- A coloured line, 8 mm high, that runs round the front or rear of a robot's body in a groove between base and shoulder.
- Datum: the robot's axis, on top of the deck.
- Below: a flat steel deck. Above, at 8 mm: a flat ABS ring, 6 mm thick with 4.5 mm screw holes, that carries the shoulder and is bonded to this piece.
- Visible face: a rounded square with slightly bowed sides, of half width 236 at their middles; corner centres at (±127, 127), corner radius 103, side radius about 1,450. The body's skin stands about 9 mm further out.
- Separate side lengths continue the line from y = 126.
- Two M4 screws at (±112, 188) pull the ring down to the deck and must not squeeze an empty gap. Clamp force up to 1,000 N each.
- Wiped with disinfectant; in shadow from the UV lamps.
- Wanted: 600 a year.

Only the edge of this piece is seen, so it can be flat plate with the colour right through. Laser cutting coloured acrylic of 8 mm leaves a polished edge, with no painting and no mould. It also leaves tension in that edge, which would craze when wiped with an alcohol disinfectant. So each band must be annealed after cutting and before bonding: about 3 hours at 80 °C, then slow cooling. An annealed piece is still to be tried with the disinfectant in use.

The plate's thickness is the groove's height, so the band is also the spacer between deck and shoulder. A strip 16 mm wide follows the contour and gives the glue a flat face under the ring.

The screws lie further in than the strip. Two lugs, 22 wide with round ends, reach in to them, so the clamp force goes straight down through solid acrylic: 1,000 N on 316 mm² is about 3 MPa. The holes are 9 mm for an M4 screw. That leaves 2.5 mm all round, so a screw never bears on the hole's edge. The ring is thick enough to carry the force out past the hole. But an M4 button head is only 7.6 mm wide, and alone would slowly sink into the ring: 1,000 N on 29 mm² is 34 MPa, too much for ABS in the long run. Each head needs a 12 mm washer, which brings that down to about 10 MPa.

The ends stop 0.1 mm short of y = 126, as room at the joint with the side lengths.

The part in build123d (millimetres):

```python
"""End band. A length of the teal band, with two lugs under the shoulder's screws.

The origin is on the floor, on the robot's axis; the top of the deck lies at z = 227.
"""

from build123d import *

BOND = 0.1
BASE_CORNER, BASE_FLAT = 127, 133  # centre of the corner arcs; half width less their radius
BAND_Z = 227
SKIRT_Z = 235
PANEL_Y = 126
BAND_HALF, BAND_W = 236, 16
RING_SCREW = (112, 188)
CLEAR = {3: 3.4, 4: 4.5, 5: 5.5, 6: 6.6, 8: 9}  # clearance holes, ISO 273
FAR = 400


def crown_radius(half, along, across, r):
    """Radius of the arc that joins two corner arcs and reaches out to half."""
    return ((half - along) ** 2 + across**2 - r**2) / (2 * (half - along - r))


def oval_arcs(a, b, cx, cy, r):
    """Eight tangent arcs, counterclockwise from the +x side: four crowns and four corners."""
    c = Vector(cx, cy)
    u = (c - Vector(a - crown_radius(a, cx, cy, r), 0)).normalized()
    v = (c - Vector(0, b - crown_radius(b, cy, cx, r))).normalized()
    rise = [c + u * r, c + (u + v).normalized() * r, c + v * r]
    upper = [Vector(a, 0), *rise, Vector(0, b), *(Vector(-p.X, p.Y) for p in rise[::-1])]
    ring = upper + [-p for p in upper]
    return [Edge.make_three_point_arc(ring[k - 1], ring[k], ring[k + 1]) for k in range(0, 16, 2)]


def oval(sizes, inset=0):
    a, b, cx, cy, r = sizes
    return Face(Wire(oval_arcs(a - inset, b - inset, cx, cy, r - inset)))


def square(half):
    """Sizes of the base's crowned square."""
    return half, half, BASE_CORNER, BASE_CORNER, half - BASE_FLAT


def band_ring():
    with BuildSketch() as ring:
        add(oval(square(BAND_HALF)))
        add(oval(square(BAND_HALF), BAND_W), mode=Mode.SUBTRACT)
    return ring.sketch


x, y = RING_SCREW
with BuildPart() as part:
    with BuildSketch(Plane.XY.offset(BAND_Z)):
        add(band_ring())
        with Locations((0, PANEL_Y + BOND)):
            Rectangle(2 * FAR, FAR, align=(Align.CENTER, Align.MIN), mode=Mode.INTERSECT)
        with Locations((x, y + 16), (-x, y + 16)):
            SlotCenterToCenter(32, 22, rotation=90)
        with Locations((x, y), (-x, y)):
            Circle(CLEAR[8] / 2, mode=Mode.SUBTRACT)
    extrude(amount=SKIRT_Z - BAND_Z)

result = part.part
```
